An inflatable bag lifts each side of a submersible at the surface. It pulls on a painted steel tube, 50 mm across before paint, that hangs from four of these brackets, and it swells against the edges of the middle two. Positions are mm outboard of the boat's centre plane, then above its base. The tube's axis runs fore and aft through (1340, 455) and is pushed in endwise. Each bracket lies against the flat face of a steel rib, which has M12 threads at (1215, 562) and (1300, 562). Between the two, the way is narrow: a strap's end reaches out to (1260, 500), and a stringer begins at (1317, 505). The bag lifts with 10 kN. The shares are uneven and waves add to them, so allow 5 kN upward on one bracket. Sea water; 32 a year.

A flat plate fits the job, since the rib's face, the threads and the tube's eye all lie square to the tube. I cut it by laser from 12 mm S355 and paint it. The swollen bag could chafe through on square edges, so they are rounded to 2 mm before painting. Only the screw holes stay square: the round would widen them to 17.5 mm, and leave the 18 mm screw heads next to no flat to bear on.

The gap between strap and stringer shapes it. The neck is about 40 mm wide there and keeps a few millimetres clear on both sides. The lift acts some 50 mm outboard of the neck's middle, so the neck sees 5,000 x 50 / (12 x 40² / 6) = 78 MPa in bending, or 80 MPa with its edges rounded, and 10 MPa direct. That is a quarter of the steel's yield.

The eye is cut to 53 mm, for the long tube to slide through several brackets in a row. At 50.4 mm it wouldn't: a coat of 0.25 mm, which is thin for sea water, narrows such an eye to 49.9 mm and brings the tube to 50.5 mm. At 53 mm there is 1 mm of play even with 0.5 mm of paint on both.

The tube pushes up on the top of the eye. An even rim of 8.5 mm would bend beside the neck at 5,000 x 13 / (12 x 8.5² / 6) = 450 MPa, beyond the steel's yield of 355 MPa. So the plate's top runs level from the neck over the eye, with 11.5 mm of steel above the hole and at least 8.5 mm elsewhere. The worst section, 14 mm inboard of the tube's axis, is 15.5 mm deep and sees 5,000 x 14 / (12 x 15.5² / 6) = 146 MPa, or 153 MPa with its edges rounded. Two 13.5 mm holes take the M12 screws and leave play for lining up the eyes.

The model, in build123d:

```python
"""Bag bracket."""

import math
from build123d import *

BAG_RAIL_AT = (1340, 455)
BAG_RAIL_D = 50
BAG_BRACKET_T, BAG_BOLTS = 12, [(1215, 562), (1300, 562)]
CLEARANCE = {3: 3.4, 4: 4.5, 5: 5.5, 6: 6.6, 8: 9, 10: 11, 12: 13.5, 16: 17.5, 20: 22}


def sin(angle):
    return math.sin(math.radians(angle))


def tan(angle):
    return math.tan(math.radians(angle))


def rounded_path(points, radii, closed=False):
    """Lines through the points, with an arc of its radius at each corner."""
    points, ends = [Vector(*p) for p in points], []
    for k, (point, radius) in enumerate(zip(points, radii)):
        if not radius:
            ends.append((point, None, point))
            continue
        back, on = (points[k - 1] - point).normalized(), (points[(k + 1) % len(points)] - point).normalized()
        half = back.get_angle(on) / 2
        ends.append((point + back * (radius / tan(half)), point + (back + on).normalized() * (radius / sin(half) - radius), point + on * (radius / tan(half))))
    edges = []
    for k, (start, middle, end) in enumerate(ends):
        if middle is not None:
            edges.append(Edge.make_three_point_arc(start, middle, end))
        following = ends[(k + 1) % len(ends)][0]
        if (closed or k + 1 < len(ends)) and (following - end).length > 1e-4:
            edges.append(Edge.make_line(end, following))
    return Wire(edges)


def outline(*corners):
    """A face through corners (x, y) or (x, y, radius)."""
    face = Face(rounded_path([c[:2] for c in corners], [c[2] if len(c) > 2 else 0 for c in corners], closed=True))
    return face if face.normal_at().Z > 0 else -face


def pierce(d, *places):
    """Round holes in the sketch."""
    with Locations(*places):
        Circle(d / 2, mode=Mode.SUBTRACT)


BAG_EYE_D, BAG_EYE_R = BAG_RAIL_D + 3, BAG_RAIL_D / 2 + 10      # the hole leaves room for paint on eye and tube


def bag_bracket_outline():
    """Its neck passes between the strap and the stringer; its top runs level over the eye, where the tube pushes up."""
    ((inner, z), (outer, _)), rim = BAG_BOLTS, 18
    side, low, top = BAG_RAIL_AT[0] + BAG_EYE_R, BAG_RAIL_AT[1] - BAG_EYE_R, BAG_RAIL_AT[1] + BAG_EYE_R + 3
    return outline((inner - rim, z + rim, 15), (inner - rim, z - rim, 15), (1262, z - rim - 12, 12), (1272, 478, 30), (1324, low, 30), (side, low, BAG_EYE_R), (side, top, BAG_EYE_R),
                   (1311, top, 5), (outer + rim, z + rim, 15))


with BuildPart() as bracket:
    with BuildSketch():
        add(bag_bracket_outline())
        pierce(BAG_EYE_D, BAG_RAIL_AT)
    extrude(amount=BAG_BRACKET_T / 2, both=True)
    fillet(bracket.edges().filter_by(Plane.XY), 2)      # the swollen bag presses on them
    with Locations(*BAG_BOLTS):      # these stay square, so that the screws' heads bear on a flat
        Cylinder(CLEARANCE[12] / 2, BAG_BRACKET_T, mode=Mode.SUBTRACT)

result = bracket.part
```
